A buoy's wind sensor counts the turns of a small propeller that faces the wind.

- It must make one turn for each 294 mm of air: 3,600 rpm at 17.6 m/s.
- At 3 m/s it must start against 0.0005 N m of friction, with plenty in hand.

It sits on a 6.35 mm shaft. Distances are from the front face of a steel hub on that shaft, forward positive:
- The hub is 12 mm across. A cross pin, 2 mm thick and 16 long, drives from −5 mm.
- A fixed cap ends at −11 mm and must not be touched.
- The shaft is threaded from 17 to 33 mm for an 8 mm nut.

It runs for months in salt spray and sun, and must spin without shaking the bearings. One per buoy makes twelve a year.

Twelve a year will not pay for a mould, and twisted blades are slow to mill. So the propeller is sintered from PA12 powder, painted against sun and salt, and balanced by sanding the heavy blade's tip.

The blades are true helicoids of 294 mm pitch, so every radius asks for the same speed. Four of them, 180 mm across and 28 mm deep, each cover 34 degrees. Together they show the wind 9,550 mm². At 3 m/s that catches 5.6 Pa × 0.00955 m² = 0.053 N, and 0.053 × 0.294 / 2π = 0.0025 N m, five times the friction.

Blades are 2 mm thick at the tip and about 3 at the hub, and end in blunt lands, since a feather edge would not print.

The 22 mm hub is 30 mm long. It starts 2 mm clear of the fixed cap and ends at 21 mm, where the nut still finds full thread. Its 6.65 mm bore centres it on the shaft. Behind, a 12.4 mm recess takes the steel hub with a little more play, and a 2.3 mm slot takes the pin.

The part in CadQuery (millimetres):

```python
"""Propeller. Its axis is z, which points forward; the steel hub's front face lies at z = 147."""

from math import cos, hypot, pi, radians, sin
import cadquery as cq

SHAFT_D = 6.35
HUB_D = 12
HUB_FRONT = 147
HUB_PIN_X = 142
HUB_PIN_D = 2
HUB_PIN_LENGTH = 16
PROP_D, PROP_PITCH, PROP_HUB_D, PROP_REAR, PROP_FRONT, BLADE_T, BLADES = 180, 294, 22, 138, 168, 2, 4


def polar(radius, angle):
    return radius * cos(radians(angle)), radius * sin(radians(angle))


def propeller_blade():
    """A helicoid along z: one turn for each 294 mm of air. Both its edges end in a blunt land."""
    depth, root = PROP_FRONT - PROP_REAR - 2, PROP_HUB_D / 2 - 2
    twist = 360 * depth / PROP_PITCH
    tip_half = BLADE_T / 2 * hypot(1, pi * PROP_D / PROP_PITCH)
    profile = cq.Wire.makePolygon(
        [
            (root, -BLADE_T * 0.8, 0),
            (PROP_D / 2, -tip_half, 0),
            (PROP_D / 2, tip_half, 0),
            (root, BLADE_T * 0.8, 0),
        ],
        close=True,
    )
    sections = [
        profile.moved(cq.Location((0, 0, PROP_REAR + 1 + depth * k / 4), (0, 0, 1), twist * (k / 4 - 0.5)))
        for k in range(5)
    ]
    sector = (
        cq.Workplane("XY")
        .polyline([(0, 0), polar(PROP_D, -twist / 2), polar(PROP_D, twist / 2)])
        .close()
        .extrude(PROP_FRONT)
    )
    return cq.Workplane(obj=cq.Solid.makeLoft(sections)).intersect(sector)


blade = propeller_blade()
rear = cq.Workplane("XY", origin=(0, 0, PROP_REAR))

part = rear.circle(PROP_HUB_D / 2).extrude(PROP_FRONT - PROP_REAR).faces(">Z").edges().chamfer(0.6)
for k in range(BLADES):
    part = part.union(blade.rotate((0, 0, 0), (0, 0, 1), 360 / BLADES * k))

result = (
    part.cut(rear.circle(SHAFT_D / 2 + 0.15).extrude(PROP_FRONT - PROP_REAR))
    .cut(rear.circle(HUB_D / 2 + 0.2).extrude(HUB_FRONT - PROP_REAR))
    .cut(rear.rect(HUB_PIN_D + 0.3, HUB_PIN_LENGTH + 1).extrude(HUB_PIN_X + HUB_PIN_D - PROP_REAR))  # takes the drive pin
)
```
